The first segment of a prosthetic thumb is a tube that holds its gearmotor. X runs along the motor from the face on the gear bracket; Y is across, Z to the back.

- Motor: 10 mm across, X = 0 to 34. Two 0.5 mm leads return from its tail beside it and leave at Y = 5.4.
- Bracket, of bare 7075 aluminium, at (Y, Z): M1.6 x 6 screws from the tube's side at (±4.5, -8.1), an M1.6 screw from the bracket at (0, 6.3), all three of blackened steel, and a 0.8 mm wire clip with legs at (±4.25, 5.4) and its bow at X = 3.5 to 5.1, bent to radius 6.8.
- Thumb tip: a fork with 8.4 mm between its ears, on a 4 mm pin across X = 43, with 0.1 mm of play all round the pin. Two 1.5 mm pins, 3.8 mm from that pin at +30° and -50° from X toward Z, lock it.

The tip's pad takes 11.5 N, 37 mm beyond the joint. The tube sits in a sweaty glove. 60 a year.

The tube should be slim, hard to corrode and true to the motor. Titanium grade 2 needs no coating under the glove. But in sweat it speeds the corrosion of the bare aluminium bracket, so the bracket must be anodised, with its bores and threads masked, and the joint and its screws put together with sealant. The blackened steel screws would rust there too, so they must be stainless. It is mostly round, so I turn it from bar and mill the rest.

The barrel is 12.8 mm across with a 10.1 mm bore, which makes a 1.35 mm wall. The bore runs 36 mm deep, leaving 2 mm behind the motor for the leads to turn. They come back along an 8 mm channel set 1.75 mm to the side. The wall is only 0.65 mm there, and 0.45 under the shallow groove that clears the clip, so that is the place to watch.

A 3.5 mm flange with a squared foot takes the bracket's screws and clip. The far end is flattened to an 8 mm tongue for the fork. The fork has play on its 4 mm pin, so the two locking pins take the load alone. They stand 4.9 mm apart, and the pad is 34 mm beyond the middle between them. 11.5 N x 34 mm / 4.9 mm makes about 80 N each, so the joint can't fold.

The part in FreeCAD (millimetres):

```python
"""Thumb housing.

x and z are measured from the knuckle's axis: the face on the bracket is at x = 6.5, and the motor's axis at z = 11.5.
"""

import math
import FreeCAD as App
import Part
from FreeCAD import Vector

X = Vector(1, 0, 0)
NY = Vector(0, -1, 0)
PITCH = {1.6: 0.35, 2: 0.4, 2.5: 0.45, 3: 0.5, 4: 0.7, 5: 0.8}  # ISO 261 coarse
DRILL_POINT = 118
BOND_GAP = 0.05
TIGHT = 0.02


def polar(r, angle, centre=(0, 0)):
    return centre[0] + r * math.cos(math.radians(angle)), centre[1] + r * math.sin(math.radians(angle))


MIDDLE_OPEN = 10
MOTOR_Z = 11.5
PLATE = (4, 6.5)
PHALANX = 49.5
COLLAR_R, COLLAR_END, BARREL_R, NOSE_R, FLANGE_FOOT = 7.7, 10, 6.4, 5.6, 1.4
MOTOR_BORE, BORE_SHORT = 10.1, 7  # the bore ends this far before the middle joint
CHANNEL_D, CHANNEL_DROP = 8, 1.75  # beside the motor, for the leads; a finger has a second one under it, for its tendon
CLIP_WIRE = 0.8
CLIP_R = 6.8
CLIP_ARC = 56
CLIP_BEND = 1.2
CLIP_GROOVE = (6.2, 2)
CLIP_FEET = [polar(CLIP_BEND, 90 + s * (CLIP_ARC / 2 + 90), polar(CLIP_R, 90 + s * CLIP_ARC / 2, (0, MOTOR_Z))) for s in (1, -1)]
FLANGE_SCREWS = [(-4.5, 3.4), (4.5, 3.4)]
CROWN_SCREW = (0, MOTOR_Z + 6.3)  # draws the back of the collar to the bracket, from inside the gear case
TONGUE_HALF, TONGUE_BACK, PIVOT_D = 4, -6.2, 4
LOCK_PIN_D, LOCK_PINS = 1.5, [(3.8, 40), (3.8, -40)]  # radius, angle: they hold the outer joint of the thumb stiff


def barrel(length):
    groove = COLLAR_END + CLIP_GROOVE[1]
    tip = length + BARREL_R - 0.2
    nose = (tip - NOSE_R, BARREL_R - NOSE_R)
    points = [(nose[0], BARREL_R), (groove, BARREL_R), (groove, CLIP_GROOVE[0]), (COLLAR_END, CLIP_GROOVE[0]), (COLLAR_END, 0), (tip, 0), (tip, nose[1])]
    points = [Vector(x, y, MOTOR_Z) for x, y in points]
    arc = Part.Arc(points[-1], Vector(*polar(NOSE_R, 45, nose), MOTOR_Z), points[0])
    profile = Part.Face(Part.Wire([Part.makePolygon(points), arc.toShape()]))
    return profile.revolve(Vector(0, 0, MOTOR_Z), X, 360)


def flange():
    def at(y, z):
        return Vector(PLATE[1], y, z)

    r = 2
    side, foot = COLLAR_R - r, FLANGE_FOOT + r
    edges = [
        Part.Arc(at(COLLAR_R, MOTOR_Z), at(0, MOTOR_Z + COLLAR_R), at(-COLLAR_R, MOTOR_Z)),
        Part.LineSegment(at(-COLLAR_R, MOTOR_Z), at(-COLLAR_R, foot)),
        Part.Arc(at(-COLLAR_R, foot), at(*polar(r, 225, (-side, foot))), at(-side, FLANGE_FOOT)),
        Part.LineSegment(at(-side, FLANGE_FOOT), at(side, FLANGE_FOOT)),
        Part.Arc(at(side, FLANGE_FOOT), at(*polar(r, 315, (side, foot))), at(COLLAR_R, foot)),
        Part.LineSegment(at(COLLAR_R, foot), at(COLLAR_R, MOTOR_Z)),
    ]
    profile = Part.Face(Part.Wire([e.toShape() for e in edges]))
    return profile.extrude(X * (COLLAR_END - PLATE[1]))


def tapped_hole(at, d, depth):
    """Blind tapped hole along x, with the drill's point."""
    pitch = PITCH[d]
    drill_r, drill_depth = (d - pitch) / 2, depth + 2 * pitch
    point = drill_depth + drill_r / math.tan(math.radians(DRILL_POINT / 2))
    wall = [(0, 0), (point, 0), (drill_depth, drill_r), (depth, drill_r), (depth, d / 2), (0, d / 2), (0, 0)]
    profile = Part.Face(Part.makePolygon([at + Vector(x, r, 0) for x, r in wall]))
    return profile.revolve(at, X, 360)


def housing_holes(length):
    through = COLLAR_END - PLATE[1]
    holes = [Part.makeCylinder(1.8 / 2, through, Vector(PLATE[1], *p), X) for p in FLANGE_SCREWS]
    holes += [Part.makeCylinder((CLIP_WIRE + BOND_GAP) / 2, through, Vector(PLATE[1], *p), X) for p in CLIP_FEET]
    holes.append(tapped_hole(Vector(PLATE[1], *CROWN_SCREW), 1.6, 2.2))
    holes.append(Part.makeCylinder((PIVOT_D - TIGHT) / 2, 2 * TONGUE_HALF, Vector(length, TONGUE_HALF, MOTOR_Z), NY))
    for r, a in LOCK_PINS:
        x, z = polar(r, a - MIDDLE_OPEN, (length, MOTOR_Z))
        holes.append(Part.makeCylinder((LOCK_PIN_D + BOND_GAP) / 2, 2 * TONGUE_HALF, Vector(x, TONGUE_HALF, z), NY))
    return holes


length = PHALANX

housing = barrel(length).fuse(flange()).removeSplitter()

bore_length = length - BORE_SHORT - PLATE[1]
motor = Part.makeCylinder(MOTOR_BORE / 2, bore_length, Vector(PLATE[1], 0, MOTOR_Z), X)
channel = Part.makeCylinder(CHANNEL_D / 2, bore_length, Vector(PLATE[1], CHANNEL_DROP, MOTOR_Z), X)
housing = housing.cut(motor.fuse(channel).removeSplitter())

for y in (TONGUE_HALF, -COLLAR_R):
    housing = housing.cut(Part.makeBox(3 * BARREL_R, COLLAR_R - TONGUE_HALF, 2 * MOTOR_Z, Vector(length + TONGUE_BACK, y, 0)))

for hole in housing_holes(length):
    housing = housing.cut(hole)

result = housing.removeSplitter()
Part.show(result)
```
